Two hinged links couple a right-hand capture glove to the wearer's arm module, so that the wrist can bend freely. This is the link at the glove.

Datum: the turret's pin; x to the elbow pin at (55, 0), z along both pins; mm.

- Turret: a slot 10 wide with a fixed 4 mm pin and room for an end 6 in radius; the turret reaches up to 9 from the pin along this link.
- Elbow: the next link's tongue is 11.2 thick and 6 in radius, and keeps that thickness for 28 from the pin; its bushes' flanges make it 11.7 at the pin. It swings from 30° to 155° from x toward y, on a 4 × 22 pin that this part holds and that must come out for repair.
- Both joints turn by hand, unmeasured; a little play is allowed.
- Load: 20 N along z at the arm module's pin, up to 112 from the datum.
- Indoors, near sweaty skin, without lubrication.
- 150 a year.

One end must be a tongue and the other a fork, so the bar widens from 9.2 to 24 mm between x 12 and 22. Sintered PA12 gives that shape without tooling, but holds only about ±0.2 mm, so the pin's hole and the bushes' bores are sintered 0.4 mm small and reamed to the 4.05 and 5.55 mm drawn. The tongue is 12 mm deep: 20 N at 112 mm is 2.2 N·m over 169 mm³, about 13 MPa. Across the bushes' seats only about 72 mm³ is left; even if that took the whole moment, it would see 31 MPa, still under PA12's 48.

Nylon on a steel pin would wear, so the tongue takes a flanged polymer bush in each face. The flanges are sunk 0.5 mm and stand 0.25 mm proud, which makes 9.7 mm in the 10 mm slot.

The fork has 6 mm cheeks on each side of a 12 mm slot. The slot is cut to the next link's swing, so its ends are the stops, and it reaches 29 mm back to take the whole narrow part of that link. The pin's hole is blind, with a 1.5 mm floor on which the pin seats, and adhesive holds it there. A 1.6 mm hole through the floor lets a punch drive it out. An opening of 6 × 12 mm goes through the bar at x 22.5.

CAD program (CadQuery, mm):

```python
"""Wrist lower link mirrored."""

import math
import cadquery as cq

GLUE_GAP = 0.05
PLAY = 0.3
LEAD_IN = 0.3
ELBOW_RANGE = (25, 150)
TURRET_SLOT = 10
LOWER_LENGTH = 55
WRIST_BOSS_R = 8.7
WRIST_HUB_R = 6
WRIST_W = 24
ELBOW_SLOT = 12
WRIST_GAP = 0.8
WRIST_EDGE_R = 0.8
PIN_D = 4
PIN_FLOOR = 1.5
KNOCK_OUT_D = 1.6  # for a punch that drives a pin out
BUSH_D = 5.5
FLANGE_D = 9.5
FLANGE_SINK = 0.5
LOWER_FLARE = (12, 22)
UPPER_FLARE = (28, 34)
LOWER_WINDOW = (22.5, 6, 12)


def polar(radius, angle):
    return radius * math.cos(math.radians(angle)), radius * math.sin(math.radians(angle))


def swept(hub, room, low, high, reach, half):
    """All that a tongue passes between two angles; the two flanks are its stops."""
    body = cq.Workplane("XY").circle(room).extrude(half, both=True)
    for angle in (low, high):
        flank = cq.Workplane("XY").rect(reach, 2 * hub, centered=(False, True)).extrude(half, both=True)
        body = body.union(flank.rotate((0, 0, 0), (0, 0, 1), angle))
    between = cq.Workplane("XY").polyline([(0, 0), polar(reach, low), polar(reach, high)]).close()
    return body.union(between.extrude(half, both=True))


def turned(profile):
    """A solid of revolution about z through (radius, z) points."""
    return cq.Workplane("XZ").polyline(profile).close().revolve(360, (0, 0, 0), (0, 1, 0))


def through_hole(side):
    """A hole about z that is alike at both ends, from the (radius, z) points of its upper half."""
    return turned([(r, -z) for r, z in side[::-1]] + side)


def pin_hole(across):
    """A seat for a dowel pin, open to +z, in a fork of that width."""
    radius, floor, punch = (PIN_D + GLUE_GAP) / 2, PIN_FLOOR - across / 2, KNOCK_OUT_D / 2
    return turned([(0, -across / 2), (punch, -across / 2), (punch, floor), (radius, floor), (radius, across / 2 - 2 * LEAD_IN), (radius + 2 * LEAD_IN, across / 2), (0, across / 2 + 1)])


def hub_seat(across):
    """For a flanged bush in each face of a tongue."""
    seat, flange, floor = (BUSH_D + GLUE_GAP) / 2, FLANGE_D / 2 + PLAY, across / 2 - FLANGE_SINK
    return through_hole([(seat, floor - LEAD_IN), (seat + LEAD_IN, floor), (flange, floor), (flange, across / 2), (0, across / 2)])


def wrist_link(length, tongue_t, flare):
    """A bar that widens from a tongue to a round fork."""
    end, half = length + WRIST_BOSS_R, WRIST_W / 2

    # the bar runs into the boss through a concave blend on each side
    blend = 8
    rise, span = WRIST_HUB_R + blend, WRIST_BOSS_R + blend
    run = math.sqrt(span**2 - rise**2)
    blend_x = length - run
    boss_x, boss_y = length - run * WRIST_BOSS_R / span, rise * WRIST_BOSS_R / span
    bar = (
        cq.Workplane("XY")
        .moveTo(0, -WRIST_HUB_R)
        .lineTo(blend_x, -WRIST_HUB_R)
        .tangentArcPoint((boss_x, -boss_y), relative=False)
        .threePointArc((end, 0), (boss_x, boss_y))
        .tangentArcPoint((blend_x, WRIST_HUB_R), relative=False)
        .lineTo(0, WRIST_HUB_R)
        .threePointArc((-WRIST_HUB_R, 0), (0, -WRIST_HUB_R))
        .close()
        .extrude(half, both=True)
    )

    upper = [(-WRIST_HUB_R - 1, tongue_t / 2), (flare[0], tongue_t / 2), (flare[1], half), (end + 1, half)]
    outline = (
        cq.Workplane("XZ")
        .polyline([(x, -z) for x, z in upper] + upper[::-1])
        .close()
        .extrude(WRIST_BOSS_R + 1, both=True)
    )
    return (
        bar.intersect(outline)
        .edges("not (|Z or |Y)")
        .fillet(WRIST_EDGE_R)
        .cut(hub_seat(tongue_t))
    )


LOWER_T = TURRET_SLOT - WRIST_GAP


def make_wrist_lower_link():
    slot = swept(WRIST_HUB_R, WRIST_HUB_R + 0.5, 180 + ELBOW_RANGE[0], 180 + ELBOW_RANGE[1], UPPER_FLARE[0] + 1, ELBOW_SLOT / 2)
    window = (
        cq.Workplane("XY")
        .box(LOWER_WINDOW[1], 2 * WRIST_BOSS_R, LOWER_WINDOW[2])
        .edges("|Y")
        .fillet(2)
        .translate((LOWER_WINDOW[0], 0, 0))
    )
    return (
        wrist_link(LOWER_LENGTH, LOWER_T, LOWER_FLARE)
        .cut(pin_hole(WRIST_W).translate((LOWER_LENGTH, 0, 0)))
        .cut(slot.translate((LOWER_LENGTH, 0, 0)))
        .cut(window)
    )


piece = make_wrist_lower_link()

result = piece.mirror("XZ")
```
